- Lower support of the hand-set height lift in a robotic mower. It bridges a well in the chassis floor that is open to wet grass.
- Datum: the lead screw's axis, x along the mower. The plate's top lies against the floor.
- Chassis: the well reaches 62 mm either way along x; posts for 3.9 mm screws stand at x ±71.
- At x 0: a plain bush 8 mm across for the screw's end.
- At x ±22: two upright guide rods with 6.06 mm ends, to be held parallel. A slider's feet land round them at the lowest setting.
- At x −44 a leg 25 mm across moves through; at x 44 a 10 mm pin does.
- A motor housing passes 30 mm to one side.
- Load: 85 N downward in a drop, 170 N sideways when the deck meets a root.
- 20,000 a year.

Everything the lift needs at its foot lies in one line, so a flat plate does the job. It is 160 × 40 mm and lies against the floor from below, beyond both ends of the well. There it hangs on its two screws, which share the 85 N of a drop. The edge toward the motor housing stays 10 mm clear of it.

The hole for the moving leg is 28 mm, which leaves 1.5 mm round it but only 12 mm of steel beside it. In a drop, half of 85 N acts there on a lever of 27 mm. At 3 mm thickness that makes 64 MPa, which mild steel carries easily. Galvanised sheet is enough against the wet. The sideways push runs in the plate's own plane.

The outline and all holes are punched. The two 6 mm rod holes are then reamed together in a jig, because the rods are pressed into them and must stand parallel for the slider to run. The pin at x 44 has a 14 mm hole.

The part in FreeCAD (millimetres):

```python
"""Lift plate."""

import FreeCAD as App
import Part
from FreeCAD import Vector

CLEAR = {2.9: 3.3, 3.5: 4.0, 3.9: 4.4, 4.8: 5.3}
ROD_X = 22
LEG_X = 44
PLATE_SCREW_X = 71
PLATE_T = 3
PIN_D = 10
BUSH_D = 19


def rounded_box(x0, x1, y0, y1, z0, z1, r):
    box = Part.makeBox(x1 - x0, y1 - y0, z1 - z0, Vector(x0, y0, z0))
    upright = [e for e in box.Edges if e.BoundBox.ZLength > (z1 - z0) / 2]
    return box.makeFillet(r, upright)


def rod(x, y, z0, z1, d):
    return Part.makeCylinder(d / 2, abs(z1 - z0), Vector(x, y, min(z0, z1)))


PLATE_HOLES = [(0, 8), (-LEG_X, BUSH_D + 9), (LEG_X, PIN_D + 4), *[(s * x, d) for x, d in ((ROD_X, 6), (PLATE_SCREW_X, CLEAR[3.9])) for s in (-1, 1)]]

plate = rounded_box(-PLATE_SCREW_X - 9, PLATE_SCREW_X + 9, -20, 20, 0, PLATE_T, 8)
plate = plate.cut([rod(x, 0, 0, PLATE_T, d) for x, d in PLATE_HOLES])

result = plate
Part.show(result)
```
